Three motors lie in a star under a robot's base and need a cover against dust, hair and fingers. It carries nothing but itself. Heights are above the floor, distances from the robot's centre.

- Three motor brackets stand at 90°, 210° and 330°. Each is 80 mm wide and runs from 95 to 131 mm out, with its underside at 37 mm.
- Each bracket offers two M4 threads in its underside, 113 mm out and 31.5 mm to either side.
- At 131 mm a bearing flange begins, which hangs down to 32.5 mm.
- The motors are 45 mm across, on axes 63.5 mm high.
- A foot lever sweeps above, its underside at 83.6 mm.
- The base plate lies over all this, its underside at 87 mm.
- Keep at least 25 mm clear of the floor.
- Five a year, removable from below.

A cover without load can be thin: 1.5 mm 5052, which folds well. It is laser-cut and bent in one piece, so five a year need no tool.

The floor lies against the bracket undersides, with its own underside at 35.5 mm. That leaves 4 mm under the motors. Three ears, 76 mm wide, reach under the brackets and take the six screws. They end at 130 mm, 1 mm short of the bearing flanges that hang down past them.

Between the brackets the openings are closed, but for a slot at the top and a gap at each end, by three walls, folded up with a 1.5 mm inside radius. Each is 126 mm long, which ends it 1.7 mm short of the brackets' sides. The walls are 47 mm high from the floor's underside, so their tops stand at 82.5 mm and the lever sweeps 1.1 mm above them. Up to the base plate that leaves a slot of 4.5 mm, too narrow for a finger but open to dust and hair, as are the gaps at the ends. Self-adhesive door brush, bought by the metre and stuck on last, shuts both. One strip runs along the outside of each wall from bracket to bracket, its ends cut to the slant of the brackets' sides. Its bristles stand 4.5 mm above the wall's top and its holder sits 10 mm below that top, so they are 14.5 mm long and lean aside for the lever. Inside, a strip stands at each end of the wall, from the floor to the wall's top. Its holder stops 3 mm short of the end, clear of the bracket, and its bristles reach 8 mm past the end and lie against the bracket's side. There the floor covers them from below; outside the wall that corner would stay open. The program draws the bare sheet, which needs no holes for the strips.

CAD program (CadQuery, mm):

```python
"""Base tray. Its underside lies on z = 0, which is 35.5 mm above the ground; the robot's centre is at x = y = 0."""

import math

import cadquery as cq

CLEAR = {3: 3.4, 4: 4.5, 5: 5.5, 6: 6.6, 8: 9}  # ISO 273, medium
WHEEL_ANGLES = {"left wheel": 210, "right wheel": 330, "rear wheel": 90}
MOTOR_R = 109
BRACKET_W = 80
BRACKET_FACE = 22
BRACKET_CORNER = 3
BRACKET_R = MOTOR_R + BRACKET_FACE
CHEEK_X = 31.5
BRACKET_FOOT_HOLES = [(side * CHEEK_X, -18) for side in (-1, 1)]
TRAY_T, TRAY_BEND, TRAY_WALL, TRAY_WALL_L, TRAY_H = 1.5, 1.5, 86, 126, 47
TRAY_FOLD = TRAY_WALL - TRAY_BEND - TRAY_T
TRAY_END, TRAY_EAR_W = BRACKET_R - 1, BRACKET_W - 4


def by_wheel(angle, across, along):
    """A place in plan, given across and along the axis of the wheel at that angle."""
    c, s = math.cos(math.radians(angle)), math.sin(math.radians(angle))
    return along * c - across * s, along * s + across * c


TRAY_SCREWS = [by_wheel(a, x, BRACKET_R + z) for a in WHEEL_ANGLES.values() for x, z in BRACKET_FOOT_HOLES]


def sheet_bend(length, thickness, radius, rise):
    """A square bend along y that starts at the origin toward +x, with its leg up to z = rise."""
    outer = radius + thickness
    return (
        cq.Workplane("XZ")
        .radiusArc((outer, outer), -outer)
        .lineTo(outer, rise)
        .lineTo(radius, rise)
        .lineTo(radius, outer)
        .radiusArc((0, thickness), radius)
        .close()
        .extrude(length / 2, both=True)
    )


def triangle(inradius, angle):
    """A triangular plate with a corner at that angle."""
    return cq.Workplane("XY").transformed(rotate=(0, 0, angle)).polygon(3, 4 * inradius).extrude(TRAY_T)


def tray_floor():
    floor = triangle(TRAY_FOLD, WHEEL_ANGLES["rear wheel"]).intersect(
        triangle(TRAY_END, -WHEEL_ANGLES["rear wheel"])
    )
    ear = (
        cq.Workplane("XY")
        .box(TRAY_END, TRAY_EAR_W, TRAY_T, centered=(False, True, False))
        .edges("|Z")
        .fillet(BRACKET_CORNER)
    )
    for angle in WHEEL_ANGLES.values():
        floor = floor.union(ear.rotate((0, 0, 0), (0, 0, 1), angle))  # ears under the motor brackets
    screws = cq.Workplane("XY").pushPoints(TRAY_SCREWS).circle(CLEAR[4] / 2).extrude(TRAY_T)
    return floor.cut(screws)


tray = tray_floor()
wall = sheet_bend(TRAY_WALL_L, TRAY_T, TRAY_BEND, TRAY_H).translate((TRAY_FOLD, 0, 0))
for angle in WHEEL_ANGLES.values():
    # brush strips, stuck on last, shut the slot above it and the gaps at its ends
    tray = tray.union(wall.rotate((0, 0, 0), (0, 0, 1), angle + 180))

result = tray
```
